- First gear of a robot's swivel axis, on the motor shaft.
- Mate: hardened spur gear, module 2, 100 teeth, 20° pressure angle, 130 from the motor axis. Its teeth lie from 28 to 48 in front of the motor's mounting face.
- Shaft: 24 diameter, ending at 50, with a key 8 wide and 28 long centred at 29. The key's top is 15 from the axis.
- The motor's own spigot and seal reach 4 in front of its face.
- The motor is lowered in with the pinion on, through a 108 opening.
- Torque 18.5 N m rated, 37 peak, 42 when the brake slips, in both directions; about 3,250 rpm in grease.
- One per machine, 40 a year.

The centre distance leaves a pitch radius of 30, so the pinion has 30 teeth and is 64 across, which passes the opening easily.

At 42 N m the tooth force is 1,400 N. On the mate's 20 mm of width that is 1,400 / (20 × 2 × 0.36) = 97 MPa at the root. Reversing load and grease lubrication make wear the greater concern, so I take 42CrMo4, hob the teeth and harden them. The face is 24 wide and overlaps the mate by 2 on each side, so a small error in height costs no contact.

The key carries the torque. A hub 44 across and 14 long faces the motor and holds an M5 set screw that presses on the key. It has 6.7 of metal over the keyway for its thread. The hub ends 12 in front of the motor's face, 8 clear of the spigot.

The part in CadQuery (millimetres):

```python
"""Swivel pinion. z = 0 is the teeth's end toward the motor, 26 in front of the motor's mounting face; z points away from the motor."""

import math
import cadquery as cq

LEAD = 0.5  # lead-in on turned edges and seats


def polar(r, angle):
    return r * math.cos(angle), r * math.sin(angle)


def flank(module, teeth, radius, pressure, backlash):
    """Half the angle that an involute tooth takes up at this radius."""
    pitch_r = module * teeth / 2
    base = pitch_r * math.cos(math.radians(pressure))

    def involute(r):
        a = math.acos(min(base / r, 1))
        return math.tan(a) - a

    return (math.pi * module / 2 - backlash) / (2 * pitch_r) + involute(pitch_r) - involute(radius)


def spur_outline(workplane, module, teeth, backlash):
    pitch_r = module * teeth / 2
    root, tip = pitch_r - 1.25 * module, pitch_r + module
    foot = pitch_r * math.cos(math.radians(20))
    bottom, middle, top = (flank(module, teeth, r, 20, backlash) for r in (foot, pitch_r, tip))
    step = 2 * math.pi / teeth
    outline = workplane.moveTo(*polar(root, -bottom))
    for k in range(teeth):
        mid = k * step
        if k > 0:
            outline = outline.lineTo(*polar(root, mid - bottom))
        outline = (
            outline.lineTo(*polar(foot, mid - bottom))
            .threePointArc(polar(pitch_r, mid - middle), polar(tip, mid - top))
            .lineTo(*polar(tip, mid + top))
            .threePointArc(polar(pitch_r, mid + middle), polar(foot, mid + bottom))
            .lineTo(*polar(root, mid + bottom))
        )
    return outline.close()


BORE_R = 12
KEY_W = 8
KEYWAY_TOP = 15.3

SPUR_MODULE = 2
PINION_TEETH = 30
SPUR_BACKLASH = 0.1
PINION_W = 24
PINION_HUB = 14
HUB_R = 22
SET_SCREW_D = 5

tip_r = SPUR_MODULE * (PINION_TEETH + 2) / 2
over = 1  # the blank stands proud of the teeth, its lead-in cones run on outward

# Turned blank with lead-ins
pinion = (
    cq.Workplane("XZ")
    .polyline([
        (HUB_R - LEAD, -PINION_HUB),
        (HUB_R, -PINION_HUB + LEAD),
        (HUB_R, 0),
        (tip_r - LEAD, 0),
        (tip_r + over, LEAD + over),
        (tip_r + over, PINION_W - LEAD - over),
        (tip_r - LEAD, PINION_W),
        (BORE_R + LEAD, PINION_W),
        (BORE_R, PINION_W - LEAD),
        (BORE_R, -PINION_HUB + LEAD),
        (BORE_R + LEAD, -PINION_HUB),
    ])
    .close()
    .revolve(360, (0, 0), (0, 1))
)

# Teeth
gaps = spur_outline(
    cq.Workplane("XY").circle(tip_r + 2 * over), SPUR_MODULE, PINION_TEETH, SPUR_BACKLASH
).extrude(PINION_W)
pinion = pinion.cut(gaps)

# Keyway
keyway = cq.Workplane("XY", origin=(0, 0, -PINION_HUB)).box(
    KEYWAY_TOP, KEY_W, PINION_HUB + PINION_W, centered=(False, True, False)
)
pinion = pinion.cut(keyway)

# Set screw, through the hub into the keyway
set_screw = (
    cq.Workplane("YZ", origin=(0, 0, -PINION_HUB / 2))
    .circle(SET_SCREW_D / 2)
    .extrude(HUB_R + 1)
)
pinion = pinion.cut(set_screw)

result = pinion
```
